This part strikes the nail in a pneumatic nailer.

- It hangs from a piston hub 18 mm wide, tapped M8 x 1.25, 14 mm deep, with a flat end face.
- It runs in a steel channel of 8.4 mm. A guide at the top can be cut to follow any constant section, and so keep its angle.
- Nails have 7 mm heads and 2.87 to 3.33 mm shanks. They stand shank to shank in a strip that rises 30 degrees rearward. The second head therefore overhangs the first, and the driver must pass it. A spring pushes the strip forward until the first head meets the channel's front.
- At the end of the stroke the timber lies 146 to 151 mm below the hub's face, by the depth setting. Heads should end from 3 mm sunk to 2 mm proud.
- Air pushes with 1.6 kN; the blow on the nail is harder.
- Quantity: 30,000 a year. It must resist battering at its end.

The second head decides the section. With the thinnest nails it reaches 3.5 - 2.87 = 0.63 mm in front of the first nail's centre. An 8 mm shank gets a flat 0.4 mm behind its centre, and a flute of 4 mm radius whose floor lies 1.8 mm in front of it. With the first nail centred, that clears the head by about 1.2 mm and still covers the front of the struck head.

But the first head is pushed against the channel's front, (8.4 - 7) / 2 = 0.7 mm forward, and the second head then reaches 1.33 mm in front of the channel's centre. About 0.5 mm is left, more than the blade's play of about 0.2 mm. A floor only 1.4 mm in front would leave 0.07 mm, and the blade's end could catch the second head. I ask the guide's designer to cut its opening to this section, for a flute floor 1.8 mm in front of centre.

About 17 mm² of steel is left, so 1.6 kN is about 94 MPa. The impact adds to this, so I use a shock-resisting alloy steel, hardened, with its end ground.

Heading from wire forms the 13 mm collar, 3.5 mm high, which bears on the hub so that the thread does not take the blow. The bore of the hub's M8 thread is only about 6.65 mm, so the neck between collar and thread, 1.3 mm long, is turned down to 6.2 mm. At 7.2 mm it would jam and hold the collar off the hub. A 0.8 mm radius joins collar and shank. The flute ends in a ball shape, without a sharp step. The shank reaches 149 mm below the hub, which gives the 3 mm sunk and 2 mm proud.

CAD program (CadQuery, mm):

```python
"""Blade. Its collar bears on the piston's hub at z = 0; flat and flute let it pass the head of the second nail, which overhangs the first."""

import cadquery as cq

STROKE = 102
BUMPER_TOP = 162
PISTON_Z = BUMPER_TOP + STROKE
HUB = 8
BLADE_D, BLADE_FLAT, BLADE_TIP, BLADE_THREAD = 8, 0.4, 107, 12
FLUTE_D, FLUTE_X, FLUTE_END = 8, 2.2, -8.5  # clears the second head with the first pushed forward

BLADE_L, BLADE_COLLAR = PISTON_Z - HUB - BLADE_TIP, (6.5, 3.5)

r, (collar, high) = BLADE_D / 2, BLADE_COLLAR

blade = (
    cq.Workplane("XZ")
    .moveTo(0, -BLADE_L)
    .lineTo(r, -BLADE_L)
    .lineTo(r, -high - 0.8)
    .tangentArcPoint((r + 0.8, -high), relative=False)
    .lineTo(collar - 0.5, -high)
    .tangentArcPoint((collar, -high + 0.5), relative=False)
    .lineTo(collar, -0.5)
    .tangentArcPoint((collar - 0.5, 0), relative=False)
    .lineTo(3.1, 0)  # the neck enters the bore of the hub's thread
    .lineTo(3.1, 1.3)
    .lineTo(4, 1.3)
    .lineTo(4, BLADE_THREAD)
    .lineTo(0, BLADE_THREAD)
    .close()
    .revolve(360, (0, 0, 0), (0, 1, 0))
)

flat = (
    cq.Workplane("XZ")
    .moveTo(BLADE_FLAT, -BLADE_L - 1)
    .lineTo(BLADE_FLAT, -6 - 1)
    .tangentArcPoint((BLADE_FLAT + 1, -6), relative=False)
    .lineTo(10, -6)
    .lineTo(10, -BLADE_L - 1)
    .close()
    .extrude(5, both=True)
)

flute = cq.Workplane("XY", origin=(FLUTE_X, 0, FLUTE_END)).circle(FLUTE_D / 2).extrude(-BLADE_L)
flute_end = cq.Workplane("XY", origin=(FLUTE_X, 0, FLUTE_END)).sphere(FLUTE_D / 2)

result = blade.cut(flat).cut(flute).cut(flute_end)
```
